- Closes the slot through which two framed filters slide out of an exhaust tower.
- Datum: the slot's centre, on the tower's flat 2 mm steel back.
- Slot: 1,346 mm wide and 106 mm high.
- Threads in the back: M6 at 600 mm left, in the middle and 600 mm right, each 72 mm above and below the centre.
- Around the slot the back is flat for 40 mm at each end and 50 mm above and below.
- Foam on the door's inner face: 35 mm wide and 3 mm thick, held to 2 mm by a steel spacer at each thread.
- Suction inside: up to 1,500 Pa. Leaks would rob the booth of exhaust air.
- One person opens it at each filter change, without tools, and lifts it away.
- Dry paint dust inside, workshop air outside.
- 12 a year.

Suction pulls this door shut, so it needs a good seat more than strong fastenings. A flat plate of 2 mm DC01, laser-cut to 1,420 × 180, overlaps the slot by 37 all round. That leaves room for a strip of foam and the screws outside the slot.

At 1,500 Pa the plate spans only 144 between the two rows of screws and bends by less than 0.1, so suction calls for no folded rim.

The foam is the greater load, and sets the number of knobs. Squeezed by a third, it pushes back with about 0.03 N/mm². At 35 wide that is 2 N/mm along the two long edges together, against 0.16 N/mm from the suction. Between knobs 600 apart, 0.04 N/mm is enough to bow the plate by 1, which is all the squeeze there is, so the foam would leak between the knobs and at the ends. Each row therefore has seven knobs, 230 apart, with the outer ones 690 from the middle, and the door is drawn for a strip of foam 10 wide along the slot's edge. That strip pushes with 0.03 × 10 × 2 = 0.6 N/mm. In the end spans, where it bows most, the plate gives way by 0.0065 × 0.6 × 230⁴ / (230,000 × 120) = 0.4, so the foam keeps at least 0.6 of its squeeze.

Two neighbours must follow. The designer of the tower's back is asked for seven M6 threads in each row instead of three: in the middle, and 230, 460 and 690 to either side. The outer ones lie 17 beyond the slot's ends, where the back is still flat. Without them, only the two middle knobs find a thread. The designer of the seal is asked for foam 10 wide instead of 35. So narrow a strip no longer holds the spacers, which are glued to the door round its holes, or they would drop out when it is lifted away.

Fourteen 7 mm holes match the M6 threads asked for. They are wider than usual because the outer ones lie 1,380 apart, and the door must go on by hand without a search. Hand knobs go through them, so no tool is needed, though fourteen take longer to undo than six.

All four corners are rounded to 5, because a square one can cut a hand that lifts the door away. The plate is powder coated.

The part in FreeCAD (millimetres):

```python
"""Filter door. Its origin is the middle of its inner face, which stands 2 outside the tower's back; z points outward."""

import FreeCAD as App
import Part
from FreeCAD import Vector

WIDE = {4: 5.5, 5: 6, 6: 7}  # for screws far apart
TOWER_T = 2
FILTER_DOOR = (1420, 180)


def grid(xs, ys):
    return [Vector(x, y, 0) for x in xs for y in ys]


def both(v):
    return -v, v


def drill(part, places, d, depth):
    return part.cut([Part.makeCylinder(d / 2, depth, p) for p in places])


def make_flat(w, h, r, t, *holes):
    """A laser-cut plate with holes: (places on its underside, diameter)."""
    part = Part.makeBox(w, h, t, Vector(-w / 2, -h / 2, 0))
    part = part.makeFillet(r, [e for e in part.Edges if e.BoundBox.ZLength > t / 2])
    for places, d in holes:
        part = drill(part, places, d, t)
    return part


FILTER_DOOR_KNOBS = grid((-690, -460, -230, 0, 230, 460, 690), both(FILTER_DOOR[1] / 2 - 18))  # close enough to keep the foam squeezed between them

result = make_flat(*FILTER_DOOR, 5, TOWER_T, (FILTER_DOOR_KNOBS, WIDE[6]))
Part.show(result)
```
